Each jaw of a pneumatic gripper turns with a pin that also carries the steel flag for a position sensor. Distances are from the body's sensor-side face.

- The aluminium body is 65 mm wide with a 19 mm slot in its middle. Holes of 9.975 mm, hard anodised, run through both cheeks; at the datum face there is a recess 14 mm wide and 2 mm deep.
- A bracket covers the far face, so the pin must end inside it.
- The jaw has a 10 mm bore and an M4 set screw at 32.5 mm, which must lock it to the pin.
- The flag seats 0.5 mm outside the datum face. It has a channel 5.05 mm wide and 2.5 mm deep, parallel to the surface that the set screw meets, and an M3 screw on the axis.
- Load 2.1 kN at the jaw, over 91.5 degrees, 5 million times.
- The pin is fitted blind through the jaw. Quantity: 600 a year.

Bearing pressure matters more here than strength. A 9.93 mm pin has about 20 mm of bearing in each cheek, so 2.1 kN makes 5 MPa on the anodising, while shear is only 14 MPa. Bending is the greater stress: 2.1 kN x (19 + 2 x 20) / 8 is 15.5 N m, or about 190 MPa where the set screw's flat thins the pin. Case-hardened 16MnCr5 bears about twice that, with the notch at the flat's roots counted. Running play is 0.045 mm.

The pin is turned from 16MnCr5, case hardened and ground, for a hard, smooth surface on the coated holes. A neck of 9.5 mm behind the head lets the grinding wheel run out.

The 13 mm head stops in the recess and stands 0.5 mm out, which makes the flag's seat. From there the pin is 65 mm long and ends 0.5 mm inside the far face. A cone on its tip finds the jaw's bore.

A flat, 6 mm long and 1.2 mm deep, takes the set screw. It can't be seen once the pin is in, so the 2 mm spigot on the head has two flats, 5 mm apart and parallel to it. They turn the pin to the right angle, or to half a turn from it, and then key the flag.

A drilled dot on the head, 1 mm wide and 0.3 mm deep, 4.5 mm from the axis, shows which of the two it is: it lies on the flat's side, and must point to the set screw. Without it the pin could go in half a turn wrong. The set screw would then meet the pin's round side, 1.2 mm short of the flat, and hold by friction alone.

CAD program (FreeCAD, mm):

```python
"""Pivot pin. The outer face of its head lies on z = 0."""

import FreeCAD as App
import Part
from FreeCAD import Vector

PITCH = {3: 0.5, 4: 0.7, 5: 0.8, 6: 1, 8: 1.25, 10: 1.5}
TAP_DRILL = {3: 2.5, 4: 3.3, 5: 4.2, 6: 5, 8: 6.8, 10: 8.5}
RUN_OUT = 3  # pitches of drilled hole under a blind thread
FINE_EDGE = 0.3
ROOT_R = 0.5  # roots of the set screw's flat
BODY_W = 65
PIVOT_D = 10  # 2 kN at the grip is 5 MPa on the two cheeks
PIVOT_RECESS_L = 2
PIVOT_PIN_D = PIVOT_D - 0.07  # runs with 0.045 once the body's coat has grown 0.025 into the bore
PIVOT_PIN_OUT = 0.5  # its head stands this far out of the body on the sensor side
PIVOT_PIN_L = BODY_W
PIVOT_HEAD_D, PIVOT_HEAD_H = 13, PIVOT_RECESS_L + PIVOT_PIN_OUT
PIVOT_NECK_D, PIVOT_NECK_L = 9.5, 1.3  # run-out for the grinding wheel
PIVOT_TIP_D, PIVOT_TIP_L = 7, 2.5  # the cone that finds the jaw's bore
PIVOT_FLAT, PIVOT_FLAT_W = 3.75, 6
SPIGOT_D, SPIGOT_W, SPIGOT_L = 8, 5, 2  # its two flats lie parallel to the set screw's: they turn the pin to it, and key the target
MARK_D, MARK_L, MARK_Y = 1, 0.3, 4.5  # a drilled dot on the head, on the side of the set screw's flat
TARGET_M = 3
TARGET_THREAD_L = 3.5


def pilot_depth(size, thread_length):
    return thread_length + RUN_OUT * PITCH[size]


neck = PIVOT_HEAD_H + PIVOT_NECK_L
profile = [
    (0, SPIGOT_L), (SPIGOT_D / 2 - FINE_EDGE, SPIGOT_L), (SPIGOT_D / 2, SPIGOT_L - FINE_EDGE), (SPIGOT_D / 2, 0),
    (PIVOT_HEAD_D / 2 - FINE_EDGE, 0), (PIVOT_HEAD_D / 2, -FINE_EDGE), (PIVOT_HEAD_D / 2, -PIVOT_HEAD_H),
    (PIVOT_NECK_D / 2, -PIVOT_HEAD_H), (PIVOT_NECK_D / 2, -neck), (PIVOT_PIN_D / 2, -neck),
    (PIVOT_PIN_D / 2, PIVOT_TIP_L - PIVOT_PIN_L), (PIVOT_TIP_D / 2, -PIVOT_PIN_L), (0, -PIVOT_PIN_L)]
points = [Vector(0, r, z) for r, z in profile]
pin = Part.Face(Part.makePolygon(points + points[:1])).revolve(Vector(0, 0, 0), Vector(0, 0, 1), 360)

# set screw's flat, with its two roots rounded
flat = Part.makeBox(
    PIVOT_D, PIVOT_D, PIVOT_FLAT_W,
    Vector(-PIVOT_D / 2, -PIVOT_FLAT - PIVOT_D, -PIVOT_PIN_OUT - BODY_W / 2 - PIVOT_FLAT_W / 2))
roots = [e for e in flat.Edges
         if abs(e.CenterOfMass.y + PIVOT_FLAT) < 1e-6 and abs(e.CenterOfMass.x) < 1e-6]
flat = flat.makeFillet(ROOT_R, roots)

# flats of the spigot
spigot_flats = [
    Part.makeBox(SPIGOT_D, SPIGOT_D, SPIGOT_L, Vector(-SPIGOT_D / 2, y, 0))
    for y in (-SPIGOT_W / 2 - SPIGOT_D, SPIGOT_W / 2)]

# tapped hole for the target
thread_l = SPIGOT_L + TARGET_THREAD_L
top, down = Vector(0, 0, SPIGOT_L), Vector(0, 0, -1)
thread = Part.makeCylinder(TARGET_M / 2, thread_l, top, down)
pilot = Part.makeCylinder(TAP_DRILL[TARGET_M] / 2, pilot_depth(TARGET_M, thread_l), top, down)

mark = Part.makeCylinder(MARK_D / 2, MARK_L, Vector(0, -MARK_Y, 0), down)

for tool in [flat] + spigot_flats + [thread, pilot, mark]:
    pin = pin.cut(tool)

result = pin.removeSplitter()
Part.show(result)
```
